This is the middle of a turret that steps 45° in 60 ms under up to 8 N m. It sits in the bearing, joins shaft to hub, and passes eight vacuum lines. Low inertia matters. z = 0 is the bearing's front face.

- Bearing inner ring: bore 60, front face 73.7 across, at least 12.925 wide. It is clamped between this part and the shaft's end face at z -13. The outer ring close round it stands still. The rotor may warm by 20 K.
- Shaft: spigot 21.02 across and 3 high, drawn into a 21 bore by the screws; eight M4 threads on a 29 circle; eight 3.2 mm passages on a 46 circle, half a step from the threads, each with an O-ring round it in the shaft's end face; a 2.5 mm dowel on a 48 circle.
- Fixed plate: bore 80, front face at z 5.
- Hub: bore 71, 6 thick, seated at z 13, with eight M4 screws on a 95 circle and a 2.5 mm dowel on a 96 circle.
- Manifold ring: seated at z 19, four M3 screws on a 55 circle, sealed at each passage.
- A 37.96 mm pilot of the manifold enters to z 5.3.
- 120 a year.

Low inertia under a quick torque calls for aluminium, and the threads for a strong grade: 7075-T6. Everything that must run true is round, so the table is turned, then drilled.

Its foot is 59.99 across. In a rise of 20 K aluminium outgrows the steel ring by about 0.013, so the 0.01 of play takes up most of that and little preload is added. The foot is 12.85 long, less than the narrowest ring, so the screws clamp the ring first. A 73 shoulder, 1 high, bears on the ring and holds the neck clear of the outer one.

A neck of 79 leaves 0.5 in the fixed plate. The disc above it is 106 across and 7 thick, and runs 1 mm over the plate: a narrow path for dust. A 70.96 boss centres the hub.

The passages run straight through, with O-ring seats 0.8 deep at the manifold. Inside them a 38 mm recess takes the pilot and gives access to the shaft's screws, whose heads are sunk in its floor. At the foot the shaft's own O-rings seal across the gap of up to 0.15.

The model, in FreeCAD:

```python
"""Rotor table. Its z = 0 is its foot, 12.85 behind the bearing's front face.

The heights named below are the turret's own, with the bearing's front face at 85.
"""

import math
import FreeCAD as App
import Part
from FreeCAD import Vector

HEADS = 8  # one vacuum passage each
STEP = 360 / HEADS
HEAD_ANGLE = STEP / 2  # the shaft's and the manifold's screws and both dowels stand half a step from the passages
PITCH = {2: 0.4, 2.5: 0.45, 3: 0.5, 4: 0.7, 5: 0.8, 6: 1, 12: 1.5, 16: 1.5, 18: 1.5}
CLEARANCE = {2: 2.4, 2.5: 2.9, 3: 3.4, 4: 4.5, 5: 5.5, 6: 6.6}
COUNTERBORE = {3: 6.2, 4: 7.5, 5: 9.5}
SINK = {3: 3.2, 4: 4.2, 5: 5.5}
POINT = 0.3  # height of a drill's point over its diameter
LEAD = 0.5  # lead-in of seats and spigots
MOUTH = 0.3  # lead-in of reamed holes
PILOT_PLAY = 0.04
GRIP = 0.02
SMALL_DOWEL = 2.5
BEARING_D = 60
BEARING_B = 13
BEARING_Z = 72
BEARING_TOP = BEARING_Z + BEARING_B
INNER_NIP = 0.15
BEARING_PLAY = 0.01  # the table's seat is 60 g6, as a preloaded bearing asks
LIP_R = 40
BORE_R = 8
PASSAGE, PASSAGE_R = 3.2, 23
ORING_SEAT = 6.2
ORING_SINK = 0.8
SHAFT_SPIGOT_R = 10.5
SHAFT_SPIGOT_H = 3
RACE_R = 36.5
SHAFT_BOLT_R, SHAFT_DOWEL_R = 14.5, 24
TABLE_R, TABLE_Z, HUB_Z, HUB_TOP = 53, 91, 98, 104
TABLE_FOOT = BEARING_Z + INNER_NIP  # the screws draw down on the bearing's inner ring first
TABLE_BOSS_R = 35.5
HUB_BOLT_R, HUB_DOWEL_R = 47.5, 48
MANIFOLD_BOLT_R = 27.5
MANIFOLD_BOLTS = 4
FLANGE_Z = 90
FLANGE_RIM_R = 19
Z = Vector(0, 0, 1)


def polar(radius, angle, z=0):
    return Vector(radius * math.cos(math.radians(angle)), radius * math.sin(math.radians(angle)), z)


def circle_of(radius, count, z, start=0):
    return [polar(radius, start + 360 * k / count, z) for k in range(count)]


def outline(*corners):
    """Corners (r, z), or (r, z, c) with a chamfer of c, as a list of points."""
    points = []
    for before, (r, z, *size), after in zip(corners[-1:] + corners[:-1], corners, corners[1:] + corners[:1]):
        for other in (before, after) if size else ():
            length = math.hypot(other[0] - r, other[1] - z)
            points.append((r + (other[0] - r) * size[0] / length, z + (other[1] - z) * size[0] / length))
        points += [] if size else [(r, z)]
    return points


def above(level, points):
    return [(r, z - level) for r, z in points]


def turned(points):
    """The solid that the half section (r, z) sweeps round the z axis."""
    corners = [Vector(r, 0, z) for r, z in points]
    section = Part.Face(Part.makePolygon(corners + corners[:1]))
    return section.revolve(Vector(0, 0, 0), Z, 360)


def cutter(*wall):
    """A round hole that goes down from z = 0; wall: its (diameter, depth) corners."""
    points = [(0, 0)] + [(d / 2, -depth) for d, depth in wall]
    if wall[-1][0]:
        points.append((0, -wall[-1][1]))
    return turned(points)


def drilled(d, depth):
    return cutter((d, 0), (d, depth), (0, depth + POINT * d))


def through(d, depth):
    return cutter((d, 0), (d, depth))


def recess(d, depth):
    return cutter((d, 0), (d, depth))


def reamed(d, depth):
    return cutter((d + 2 * MOUTH, 0), (d, MOUTH), (d, depth), (0, depth + POINT * d))


def tapped(d, depth):
    core, end = d - PITCH[d], depth + 2 * PITCH[d]
    return cutter((d, 0), (d, depth), (core, depth), (core, end), (0, end + POINT * core))


def tapped_through(d, depth):
    return cutter((d, 0), (d, depth))


def counterbored(d, depth):
    return cutter((COUNTERBORE[d], 0), (COUNTERBORE[d], SINK[d]), (CLEARANCE[d], SINK[d]), (CLEARANCE[d], depth))


def sink(part, hole, places):
    """The part with that hole cut at each place."""
    return part.cut([hole.translated(place) for place in places])


TABLE_PROFILE = above(TABLE_FOOT, outline(
    (SHAFT_SPIGOT_R, TABLE_FOOT, LEAD), ((BEARING_D - BEARING_PLAY) / 2, TABLE_FOOT, LEAD), ((BEARING_D - BEARING_PLAY) / 2, BEARING_TOP), (RACE_R, BEARING_TOP), (RACE_R, BEARING_TOP + 1),
    (LIP_R - 0.5, BEARING_TOP + 1, LEAD), (LIP_R - 0.5, TABLE_Z), (TABLE_R, TABLE_Z, LEAD), (TABLE_R, HUB_Z, 2 * LEAD), (TABLE_BOSS_R - PILOT_PLAY / 2, HUB_Z),
    (TABLE_BOSS_R - PILOT_PLAY / 2, HUB_TOP, LEAD), (FLANGE_RIM_R, HUB_TOP, MOUTH), (FLANGE_RIM_R, FLANGE_Z), (BORE_R, FLANGE_Z, LEAD),
    (BORE_R, BEARING_Z + SHAFT_SPIGOT_H + 0.5), (SHAFT_SPIGOT_R, BEARING_Z + SHAFT_SPIGOT_H + 0.5)))

top, seat, floor = HUB_TOP - TABLE_FOOT, HUB_Z - TABLE_FOOT, FLANGE_Z - TABLE_FOOT
table = turned(TABLE_PROFILE)
table = sink(table, through(PASSAGE, top), circle_of(PASSAGE_R, HEADS, top))
table = sink(table, recess(ORING_SEAT, ORING_SINK), circle_of(PASSAGE_R, HEADS, top))
table = sink(table, counterbored(4, floor), circle_of(SHAFT_BOLT_R, HEADS, floor, HEAD_ANGLE))
table = sink(table, tapped_through(4, HUB_Z - TABLE_Z), circle_of(HUB_BOLT_R, HEADS, seat))
table = sink(table, tapped(3, 7), circle_of(MANIFOLD_BOLT_R, MANIFOLD_BOLTS, top, HEAD_ANGLE))
table = sink(table, reamed(SMALL_DOWEL - GRIP, 5), [polar(HUB_DOWEL_R, HEAD_ANGLE, seat)])
shaft_dowel = drilled(SMALL_DOWEL + 0.1, 5).rotated(Vector(0, 0, 0), Vector(1, 0, 0), 180)
table = sink(table, shaft_dowel, [polar(SHAFT_DOWEL_R, HEAD_ANGLE)])  # the spigot centres the shaft; the dowel only lines up the passages

result = table
Part.show(result)
```
